A robot's display and arms stand on two upright steel tubes. This part joins the tubes to the base. Origin: midway between the tubes' centres; plus y is rearward.
- Tubes: 40 × 40 × 2 mm mild steel, at (±60, 0).
- Below: a 3 mm aluminium deck, 211 mm above the floor, on four 20 mm posts threaded M8, at (±105, -24) and (±105, 76).
- Worst load: a guest pushes with 60 N at 1,500 mm above the floor, from any side.
- The tubes' lower ends are closed by this part, and the finished column goes through a wash line before it is painted.
- The column must come off with a hex key from above.
- Yearly number: 100.

The push acts 1,289 mm above the deck, so the foot passes on 77 N m. Spread over the 100 mm between the screw rows, that is 770 N a row. The rear row lies 56 mm behind the tubes' rear faces, which bends the plate with 43 N m. At 240 mm wide and 6 mm thick its section modulus is 1,440 mm³, and the stress is 30 MPa.

S235 welds readily to the tubes, and laser cutting gives the outline and all holes in one go. The plate is 240 × 136 mm with 12 mm corners, and reaches 22 mm ahead of the tubes, which leaves room for the weld.

Four 9 mm holes take M8 screws. Their heads stay about 18 mm outside the tubes' flanks, so a key fits. A 16 mm hole under each tube lets the wash water out.

The part in CadQuery (millimetres):

```python
"""Column foot.

The origin is the middle of the plate's underside, 26 mm behind the midpoint between the tubes.
COLUMN_POSTS, COLUMN_Y and FOOT_Y count from the robot's own origin, 108 mm behind that midpoint.
"""

import cadquery as cq

SIDES = (1, -1)  # the robot's left (+x) and right
CLEAR = {3: 3.4, 4: 4.5, 5: 5.5, 6: 6.6, 8: 9}  # clearance holes


def both(*spots):
    """Each spot on the left and on the right."""
    return [(side * x, y) for x, y in spots for side in SIDES]


COLUMN_POSTS = both((105, -132), (105, -32))
COLUMN_X = 60
COLUMN_Y = -108
FOOT, FOOT_Y = (240, 136, 6), -82


def circles(d, spots):
    """Round cutters through the plate."""
    return cq.Workplane("XY").pushPoints(spots).circle(d / 2).extrude(FOOT[2])


result = (
    cq.Workplane("XY")
    .box(*FOOT, centered=(True, True, False))
    .edges("|Z")
    .fillet(12)
    .cut(circles(CLEAR[8], [(x, y - FOOT_Y) for x, y in COLUMN_POSTS]))
    .cut(circles(16, both((COLUMN_X, COLUMN_Y - FOOT_Y))))  # drains
)
```
